This rail runs fore and aft in the base of a combat robot, one on each side, and ties two diagonal frame rails together. Take the middle of its axis as datum. The diagonals are 25 mm square tubes, level with ours; their inner faces cross our axis at ±250.4 mm, at 45 degrees, closing in towards the outboard side.

A 3 mm floor sheet lies against the underside, held by M5 screws from below at ±88 and ±208 mm. The two rear ones also hold one side of a battery tray under the floor. With its pack the tray weighs up to 5.5 kg, hangs on four such screws in all, and must stay on at 100 g. Nobody can reach inside the finished frame to hold a nut. On top, at the middle, a 4 mm plate with a 130 mm foot is welded on. It carries a wheel's gearmotor and puts up to 120 N m about the wheel's axis into the rail if the wheel locks. A 50 mm wide cross tube butts against the inboard face at the middle. We need two a year.

I use 25 by 25 by 2 mm S355 tube, because it matches the diagonals and keeps the floor flat. It is sawn to 500.8 mm on its axis with 45 degree mitres, so the inboard side is the longer one and both ends close on the diagonals for welding.

A locked wheel asks little of it. A couple of 120 N m on a 500 mm span gives end reactions of 240 N. At the edge of the plate's foot, 185 mm from the end, that is 44 N m. Over the tube's 1.27 cm³ it makes 35 MPa. A hard hit that comes in through the cross tube loads the rail far more, and is to be tested.

The battery tray also asks more than a locked wheel. At 100 g it pulls with 1.35 kN on each screw, 42 and 162 mm from the rail's rear end. That is 187 N m at the inner of the two holes, where 1.03 cm³ of the section is left. It makes about 180 MPa, half of the steel's yield of 355.

A 2 mm wall would hold only two and a half turns of M5 thread. The underside therefore has four 7 mm holes for rivet nuts, which go in from outside. They are drilled after the frame is welded, so that welding can't shift the pattern away from the floor's holes.

The model, in OpenSCAD:

```openscad
// Drive rail.

$fn = 96;

BASE_AF = 700;  // across the flats of the octagon
ARMOUR_T = 3;
// square steel tube of the frame
TUBE = 25;
TUBE_WALL = 2;
TUBE_R = 2;
RIVET_NUT_D = 7;
RING_OUT = BASE_AF / 2 - ARMOUR_T;
RING_IN = RING_OUT - TUBE;
DRIVE_RAIL_X = 205;
DRIVE_RAIL_L = 2 * (RING_IN * sqrt(2) - DRIVE_RAIL_X);
PACK_Y = 148;
TRAY_SCREW_Y = 60;
SIDES = [1, -1];
eps = 0.01;

// Frame tube along x; mitred ends leave its -y side the longer one.
module tube(length, mitre = 0, wall = TUBE_WALL, width = TUBE) {
    slope = tan(mitre) * width;
    intersection() {
        rotate([90, 0, 90])
            linear_extrude(height = length + 2 * TUBE, center = true)
                difference() {
                    offset(r = TUBE_R)
                        square([width - 2 * TUBE_R, TUBE - 2 * TUBE_R], center = true);
                    square([width - 2 * wall, TUBE - 2 * wall], center = true);
                }
        linear_extrude(height = 2 * TUBE, center = true)
            polygon([
                [-length / 2 - slope, -width],
                [length / 2 + slope, -width],
                [length / 2 - slope, width],
                [slope - length / 2, width]
            ]);
    }
}

RAIL_SCREW_Y = [for (s = SIDES) PACK_Y + s * TRAY_SCREW_Y];
RAIL_NUTS = [for (s = SIDES, y = RAIL_SCREW_Y) s * y];  // along the rail, from its middle

difference() {
    tube(DRIVE_RAIL_L, 45);
    for (x = RAIL_NUTS)
        translate([x, 0, -TUBE / 2 - eps])
            cylinder(d = RIVET_NUT_D, h = TUBE / 2 + eps);
}
```
